Spacer between a quadcopter's body and its two platforms. The faces it separates are 53 mm apart. At each end an M3 x 6 screw comes through a 1.5 mm plate, on the spacer's axis. Four of them carry the lower platform, which pulls with 27 N in a hard landing.

Four others, above the body, have a second duty. A lock lever, swung open by a finger, comes to rest against the spacer's side between 5.6 and 8.1 mm above its foot. The side there must lie 3.25 mm from the axis. Outdoor use. Eight go into each aircraft, 16,000 a year, so mind both mass and machining time.

27 N over four spacers is under 7 N each, so strength settles nothing. Thread, lever stop and mass do.

I turn it from 6061-T6 bar, which taps cleanly and is light, and anodise it against damp. Both ends are alike, so it cannot be fitted the wrong way up. The screw reaches 4.5 mm past the plate; the M3 thread is 6 mm deep in an 8 mm hole, so the screw never bottoms.

The ends are 6.5 mm across for 10 mm. That covers the drilled hole with a full wall and gives the lever its stop at the right distance. Between them the spacer is turned down to 5 mm to save mass, with a 1.5 mm ramp at each shoulder. The hole mouths are countersunk to 3.6 mm so that the screws start easily.

The model, in build123d:

```python
"""Post."""

from build123d import *

LEAD = 0.4
PITCH = {2.5: 0.45, 3: 0.5}
POST_L = 53
POST_D, POST_END, POST_WAIST_D, POST_RAMP = 6.5, 10, 5, 1.5
POST_THREAD, POST_DRILLED, MOUTH_D = 6, 8, 3.6
HANG = (Align.CENTER, Align.CENTER, Align.MAX)

r, waist = POST_D / 2, POST_WAIST_D / 2
with BuildPart() as post:
    with BuildSketch(Plane.XZ):
        Polygon(
            (0, 0), (r, 0), (r, POST_END), (waist, POST_END + POST_RAMP),
            (waist, POST_L - POST_END - POST_RAMP), (r, POST_L - POST_END), (r, POST_L), (0, POST_L), align=None,
        )
    revolve(axis=Axis.Z)
    ends = post.edges().filter_by(GeomType.CIRCLE).sort_by(Axis.Z)
    chamfer([ends[0], ends[-1]], LEAD)
    with Locations(Plane.XY.offset(POST_L), -Plane.XY):
        Cylinder(3 / 2, POST_THREAD, align=HANG, mode=Mode.SUBTRACT)
        CounterSinkHole((3 - PITCH[3]) / 2, MOUTH_D / 2, POST_DRILLED, 90)

result = post.part
```
